Four of these carry a small gantry's two base rails above a bench. Datum: the table surface, under the rail's centreline.

- The rail's flat underside lies 82 mm up. It is 60 mm wide, with lengthwise T-slots for M5 nuts on the centreline and 17 mm to either side.
- The table has M5 holes in two patterns, 98 × 58 and 82 × 24 mm, long sides along the rail. Both are centred 5.4 mm outward of the centreline.
- On the inner side, stay within 45 mm of the centreline; the moving column passes beyond.
- Load at the rail: 250 N down or 150 N up; along the rail 40 N in work, and about 200 N when a carriage hits its stop.
- The rail is fitted at the bench, before the machine goes on its table.
- Dry room. 2,000 a year.

The load is light: even 200 N at 82 mm is only 16 N m at the table. Casting rules set the walls, then, not strength. At 2,000 a year a die pays, so the foot is die-cast A380, faced at both ends and drilled.

It is a bell, hollow from both ends, with walls of roughly 3 to 4.5 mm and a 4 mm web between the hollows. The waist is narrower than either end, so two side slides form the outside.

Two M5 screws go up from inside the bell into the middle slot and the inner one. Their heads bear under the web, 59 mm up, and bosses carry the clamping force straight to the rail. A long key reaches them from below, which suits fitting at the bench.

The flange has eight 5.5 mm holes for both table patterns. The flat side faces inward and also has two ears with 6.6 mm holes.

The model, in CadQuery:

```python
"""Foot."""

import math
import cadquery as cq

CLEAR = {3: 3.4, 4: 4.5, 5: 5.5, 6: 6.6}  # ISO 273 medium
DRAFT, CORE_DRAFT, CAST_STOCK = 1.5, 4, 0.5
SIDES = (-1, 1)


def grid(x, y, z):
    return [(i * x, j * y, z) for j in SIDES for i in SIDES]


def at_z(spots, z):
    return [(spot[0], spot[1], z) for spot in spots]


FOOT_H, FOOT_BACK, FOOT_WALL = 82, -28.5, 3.5
FLANGE_H, FLANGE_Y, FLANGE_FALL, FLANGE_RECESS = 9.6, 5.4, 1, 5
FLANGE_QUARTER = [(50.5, 0, 120), (56, 34.5, 6), (0, 40, 400)]
RECESS_QUARTER = [(48.5, 22.5, 2), (42.5, 22.5, 3), (42.5, 32, 2)]
FOOT_BOLTS = [(x, y + FLANGE_Y, z) for x, y, z in grid(49, 29, 0) + grid(41, 12, 0)]
BELL = [(6, 33, 37, 10), (15, 32.8, 36.6, 10), (24, 31.8, 35, 10), (33, 29, 32, 10), (42, 24.8, 26.6, 10),
        (50, 19.5, 20, 9.5), (58, 16.5, 16, 9), (66, 19, 17.8, 10.5), (74, 26, 22.4, 14), (FOOT_H + CAST_STOCK, 30.5, 25, 16)]
BELL_ROOM = [(4, 29.6, 33.6, 7), (14, 29, 32.8, 7), (24, 27.8, 31.2, 7), (33, 25, 28, 7), (42, 20.5, 22.2, 6.5),
             (50, 15.4, 15.8, 6), (59, 12, 11.5, 5.5)]
CROWN_ROOM = [(63, 13, 12.5, 6), (69, 17, 15.4, 8), (76, 22.5, 19, 11), (FOOT_H + 1, 26.8, 21.5, 12.5)]
EAR = [(33, FOOT_H + CAST_STOCK), (33, 56, 12), (20, 42)]
EAR_T, EAR_HOLE_D, FOOT_BOSS_D = 4.5, 6.6, 10.5
EAR_HOLES = [(s * 26, FOOT_BACK, 63.5) for s in SIDES]
FOOT_BLEND, DIMPLE = 2, (5, 3, 0.6)  # mouth, floor, depth
FOOT_DIMPLES = [(0, FOOT_BACK, 53.5)] + at_z(EAR_HOLES, 74.5)
SLOT_PITCH = 17
FOOT_SCREWS = [(0, y, BELL_ROOM[-1][0]) for y in (0, -SLOT_PITCH)]


def outline(corners, plane="XY", origin=(0, 0, 0)):
    """A closed wire through corners (x, y), or (x, y, radius) where they are rounded."""
    spots, bends = [cq.Vector(c[0], c[1]) for c in corners], []
    for k, (here, corner) in enumerate(zip(spots, corners)):
        if len(corner) == 2:
            bends.append((here,))
            continue
        back, on = (spots[k - 1] - here).normalized(), (spots[(k + 1) % len(spots)] - here).normalized()
        half, r = math.acos(back.dot(on)) / 2, corner[2]
        reach = r / math.tan(half)
        bends.append((here + back * reach, here + (back + on).normalized() * (r / math.sin(half) - r), here + on * reach))
    start = bends[-1][-1]
    wire = cq.Workplane(plane, origin=origin).moveTo(start.x, start.y)
    for bend in bends:
        wire = wire.lineTo(bend[0].x, bend[0].y)
        if len(bend) == 3:
            wire = wire.threePointArc(bend[1], bend[2])
    return wire.close()


def left_and_right(half):
    return half + [(-c[0], *c[1:]) for c in reversed(half) if c[0]]


def above_and_below(half):
    return half + [(c[0], -c[1], *c[2:]) for c in reversed(half) if c[1]]


def lean(height, angle=DRAFT):
    return height * math.tan(math.radians(angle))


def loft(sections):
    return cq.Workplane(obj=cq.Solid.makeLoft([section.val() for section in sections]))


def cones(spots, r1, r2, height, way=(0, 0, 1)):
    """Cones that start with r1 at the spots and run along way."""
    cone = cq.Solid.makeCone(r1, r2, height, cq.Vector(0, 0, 0), cq.Vector(*way))
    return cq.Workplane("XY").pushPoints(spots).eachpoint(lambda loc: cone.moved(loc))


def bell_section(z, half, reach, r, back):
    return outline(left_and_right([(half, back), (half - lean(reach - back), reach, r)]), origin=(0, 0, z))


def room_section(z, half, reach, r, back):
    return outline(left_and_right([(half, back, 2), (half - lean(reach - back), reach, r)]), origin=(0, 0, z))


def over_flange(reach):
    """All that lies above the flange, whose top falls away from the foot's flat face; seen along x."""
    low = FLANGE_H - lean(reach, FLANGE_FALL)
    return outline([(FOOT_BACK - reach, low), (FOOT_BACK, FLANGE_H), (FOOT_BACK + reach, low),
                    (FOOT_BACK + reach, 2 * reach), (FOOT_BACK - reach, 2 * reach)], "YZ")


def foot_skin():
    rim = outline(above_and_below(left_and_right(FLANGE_QUARTER)), origin=(0, FLANGE_Y, FLANGE_H + 1))
    flange = (
        rim.extrude(-(FLANGE_H + 1 + CAST_STOCK), taper=DRAFT)
        .cut(over_flange(FOOT_H).extrude(FOOT_H, both=True))
    )
    bell = loft([bell_section(*row, FOOT_BACK - 1) for row in BELL])
    front = cq.Workplane("XY", origin=(0, FOOT_BACK, 0)).box(200, 200, 200, centered=(True, False, True))
    ears = loft([outline(left_and_right([(c[0] - lean(y, CORE_DRAFT), *c[1:]) for c in EAR]), "XZ", (0, FOOT_BACK + y, 0))
                 for y in (0, EAR_T)])
    return (
        flange.union(bell)
        .intersect(front)
        # where the bell meets the top of the flange
        .edges(cq.selectors.BoxSelector((-40, FOOT_BACK, BELL[0][0]), (40, 40, FLANGE_H)))
        .fillet(FOOT_BLEND)
        .union(flange)
        .union(ears)
        .cut(cones(FOOT_DIMPLES, DIMPLE[0] / 2, DIMPLE[1] / 2, DIMPLE[2], (0, 1, 0)))
    )


def foot_room():
    """The hollow under the bell and the flange"""
    recess = outline(above_and_below(left_and_right(RECESS_QUARTER)), origin=(0, FLANGE_Y, -1))
    return (
        recess.extrude(FLANGE_RECESS + 1, taper=CORE_DRAFT)
        .edges(">Z").fillet(1)
        .cut(cones(at_z(FOOT_BOLTS[4:], -1), 4.5, 4.5 + lean(FLANGE_RECESS + 1, CORE_DRAFT), FLANGE_RECESS + 1))
        .union(cones(at_z(FOOT_BOLTS[:4], -1), CLEAR[5] / 2 - 0.25, CLEAR[5] / 2 - 0.7, FLANGE_RECESS + 3))
        .union(loft([room_section(*row, FOOT_BACK + FOOT_WALL - 0.5 + lean(row[0])) for row in BELL_ROOM]))
    )


def crown_room():
    """The hollow under the rail, round two cored screw bosses"""
    top, web = CROWN_ROOM[-1][0], BELL_ROOM[-1][0]
    root = FOOT_BOSS_D + 2 * lean(top - web, 2.5)
    bosses = (
        cq.Workplane("XY", origin=(0, 0, web))
        .circle(root / 2)
        .moveTo(0, FOOT_BACK)
        .slot2D(2 * (-SLOT_PITCH - FOOT_BACK) + root, root, 90)
        .extrude(top - web + 1, taper=2.5)
    )
    return (
        loft([room_section(*row, FOOT_BACK + FOOT_WALL + lean(top - row[0], 2.5)) for row in CROWN_ROOM])
        .edges("<Z").fillet(1)
        .cut(bosses)
        .union(cones(FOOT_SCREWS, 1.6, 2.55, top - web))
    )


def foot_casting():
    return foot_skin().cut(foot_room()).cut(crown_room())


bolt_holes = cq.Workplane("XY").pushPoints(FOOT_BOLTS).circle(CLEAR[5] / 2).extrude(FLANGE_H + 1)
screw_holes = cq.Workplane("XY").pushPoints(FOOT_SCREWS).circle(CLEAR[5] / 2).extrude(FOOT_H)
ear_holes = (
    cq.Workplane("XZ", origin=(0, FOOT_BACK, 0))
    .pushPoints([(x, z) for x, _, z in EAR_HOLES])
    .circle(EAR_HOLE_D / 2)
    .extrude(-EAR_T)
)

foot = (
    foot_casting()
    .intersect(cq.Workplane("XY").box(2 * FOOT_H, 2 * FOOT_H, FOOT_H, centered=(True, True, False)))
    .cut(bolt_holes)
    .cut(screw_holes)
    .cut(ear_holes)
)

result = foot
```
